Under each wall of a crawler's side frame runs a member that the bottom rollers hang from. Its underside is at z = 200 above the ground, and the wall's lower edge at z = 220. The wall takes up the zone from 110 to 120 mm off the track's middle.

Six rollers have their axles at x = 365, 710, 1,055, 1,400, 1,745 and 2,090, measured from the drive axle. Each shaft end presses up against the underside with a flat 21 mm wide, which extends from 79 to 119 mm off the middle. Each shaft end is held by two M14 bolts from below, 52 mm before and behind its axle and 102.5 mm off the middle. They reach 18 mm above the underside.

The member runs from an end plate at x = 285 to the frame's nose at x = 2,490. With the machine on one stone, a shaft end pushes with 25 kN. Yearly need: 480.

Straight, of one section and over two metres long: this is a length of flat bar, sawn from 35 × 20 mm S355 and welded under the wall.

The width follows from the bolts. With its outer edge flush with the wall at 120 mm, a 35 mm bar has its middle at 102.5, right on the bolt line. That leaves 10.5 mm of steel on each side of an M14 thread. The threads go right through, and miss the wall's inner face by 0.5 mm.

The 20 mm thickness takes the whole 18 mm of bolt. The shaft's flat bears over 34 mm of the width: 25,000 / (21 × 34) = 35 MPa, little for S355.

The twelve holes are drilled and tapped after the frame is welded, since shrinkage over this length would pull them out of place. The front end is cut at 45°.

CAD program (build123d, mm):

```python
"""Roller strip. x runs forward from the drive axle; y = 0 is the bar's middle, 102.5 off the track's; z = 0 is its underside, 200 above the ground."""

from build123d import *

SIDES = (-1, 1)  # behind and before a roller's axle
END_X = 260
END_T = 25
FRAME_X0 = END_X + END_T
NOSE_X = 2490
STRIP_W, STRIP_T = 35, 20
ROLLERS, ROLLER_X0, ROLLER_PITCH = 6, 365, 345
ROLLER_XS = [ROLLER_X0 + k * ROLLER_PITCH for k in range(ROLLERS)]
BRACKET_BOLT_X = 52


def outline(points, plane=Plane.XY):
    """A closed outline. A third number rounds that corner, or chamfers it if it is negative."""
    with BuildSketch(plane) as sketch:
        Polygon(*[p[:2] for p in points], align=None)
        for u, v, size in (p for p in points if len(p) == 3):
            corner = sketch.vertices().sort_by_distance((u, v, 0))[0]
            fillet(corner, size) if size > 0 else chamfer(corner, -size)
    return sketch.sketch


STRIP_HOLES = [x + s * BRACKET_BOLT_X for x in ROLLER_XS for s in SIDES]

with BuildPart() as strip:
    extrude(outline([(FRAME_X0, 0), (NOSE_X - STRIP_T, 0), (NOSE_X, STRIP_T), (FRAME_X0, STRIP_T)], Plane.XZ), STRIP_W / 2, both=True)
    with Locations(*[(x, 0, STRIP_T) for x in STRIP_HOLES]):
        Hole(7, STRIP_T)  # M14

result = strip.part
```
